A small ball bearing, 11 mm outside and 5 mm wide, steadies the free end of a wheel that runs at 6,500 rpm, and this sleeve holds it in a plastic cover, taking up the error between cover and motor and keeping the hum out of the housing. The cover's blind pocket is 7 mm deep and 15 mm across at its mouth, narrowing by 0.6° a side, with three keyways 3 mm wide and 1.5 mm deep; on top of that, a lead-in widens pocket and keyways by 0.5 mm a side at the very mouth and runs out 0.9 mm deep. The bearing, already on its shaft, enters from the mouth and ends up between 1 and 6 mm deep. It carries about 20 N sideways each time that a ball passes, and 100,000 are wanted a year.

Between bearing and pocket there are 2 mm all round, enough for a soft ring that lets the bearing find its own line. Silicone suits it, pressed in a mould whose core forms the bearing's seat.

The wall is 2.3 mm when free: 0.15 mm of squeeze inside and as much outside, 13 % in all. That holds the bearing's outer ring without glue. Three lugs fill the keyways, so the sleeve can't creep round. The 20 N presses on 11 x 5 mm with 0.36 MPa.

The sleeve goes into the pocket first, in plain sight, so its inner end tapers over the last millimetre. The cover is then lowered blind over the bearing. For that, the mouth flares by 0.7 mm in radius over its first millimetre. At the far end a 1 mm lip, 8.5 mm across inside, stops the outer ring and stays clear of the inner one.

The part in FreeCAD (millimetres):

```python
"""Bearing sleeve."""

import math

import FreeCAD as App
import Part
from FreeCAD import Vector

SLEEVE_D, SLEEVE_LUG, SLEEVE_LIP, SLEEVE_SQUEEZE = 15, (3, 1.5), 1, 0.15  # bearing sleeve, squeezed so much inside and outside
BEARING = (5, 11, 5)  # 685: bore, outside, width
LEAD_IN = 0.5
SLEEVE_H = BEARING[2] + 2 * SLEEVE_LIP

ORIGIN, UP = Vector(0, 0, 0), Vector(0, 0, 1)


def turned(*profile):
    """The profile of radii and heights, revolved about the z axis."""
    points = [Vector(r, 0, z) for r, z in profile]
    outline = Part.Face(Part.makePolygon(points + points[:1]))
    return outline.revolve(ORIGIN, UP, 360)


def flat(*points):
    return Part.Face(Part.makePolygon(list(points) + [points[0]]))


def sleeve_sides(larger, z1, inset1, z2, inset2):
    """The walls from z1 to z2, drawn in from the outline by inset1 and inset2, rounded where the lugs meet the barrel."""
    radius = SLEEVE_D / 2 + larger
    half_width = SLEEVE_LUG[0] / 2 + larger
    lug_end = SLEEVE_D / 2 + SLEEVE_LUG[1] + larger
    root_x = math.sqrt(radius**2 - half_width**2)
    root_angle = math.degrees(math.asin(half_width / radius))
    levels = ((z1, inset1), (z2, inset2))

    # end of the lug
    (a, b), (c, d) = [
        [Vector(lug_end - inset, side * (half_width - inset), z) for side in (-1, 1)]
        for z, inset in levels
    ]
    faces = [flat(a, b, d, c)]

    # flanks of the lug and their inner corners
    for side in (-1, 1):
        low, high = [Vector(root_x, side * (half_width - inset), z) for z, inset in levels]
        tip_low, tip_high = [Vector(lug_end - inset, side * (half_width - inset), z) for z, inset in levels]
        faces.append(flat(low, tip_low, tip_high, high))
        corner = Vector(root_x, side * half_width, 0)
        faces.append(Part.makeLine(low, high).revolve(corner, Vector(0, 0, -side), 90 - root_angle))

    # barrel up to the next lug
    low, high = [
        Vector(root_x, half_width, 0) * (1 - inset / radius) + Vector(0, 0, z)
        for z, inset in levels
    ]
    faces.append(Part.makeLine(low, high).revolve(ORIGIN, UP, 120 - 2 * root_angle))

    return [face.rotated(ORIGIN, UP, 120 * i) for i in range(3) for face in faces]


def cap(sides, z):
    """The flat face that closes the walls at height z."""
    edges = [
        e for face in sides for e in face.Edges
        if not e.Degenerated and all(abs(v.Z - z) < 1e-6 for v in e.Vertexes)
    ]
    return Part.Face(Part.Wire(Part.sortEdges(edges)[0]))


def make_bearing_sleeve():
    """It is pushed into the cover first, by sight; its flared mouth then goes over the bearing."""
    r, top = BEARING[1] / 2 - SLEEVE_SQUEEZE, SLEEVE_H - SLEEVE_LIP
    lead_z = SLEEVE_H - 2 * LEAD_IN
    lead_inset = lead_z * math.tan(math.radians(0.6))
    top_inset = lead_inset + 2 * LEAD_IN * math.tan(math.radians(25))

    sides = sleeve_sides(SLEEVE_SQUEEZE, 0, 0, lead_z, lead_inset)
    sides += sleeve_sides(SLEEVE_SQUEEZE, lead_z, lead_inset, SLEEVE_H, top_inset)
    sleeve = Part.makeSolid(Part.Shell(sides + [cap(sides, 0), cap(sides, SLEEVE_H)]))
    if sleeve.Volume < 0:
        sleeve.reverse()

    return sleeve.cut(turned((0, 0), (r + 0.7, 0), (r, SLEEVE_LIP), (r, top), (r - 1.1, top), (r - 1.1, SLEEVE_H), (0, SLEEVE_H)))


result = make_bearing_sleeve()
Part.show(result)
```
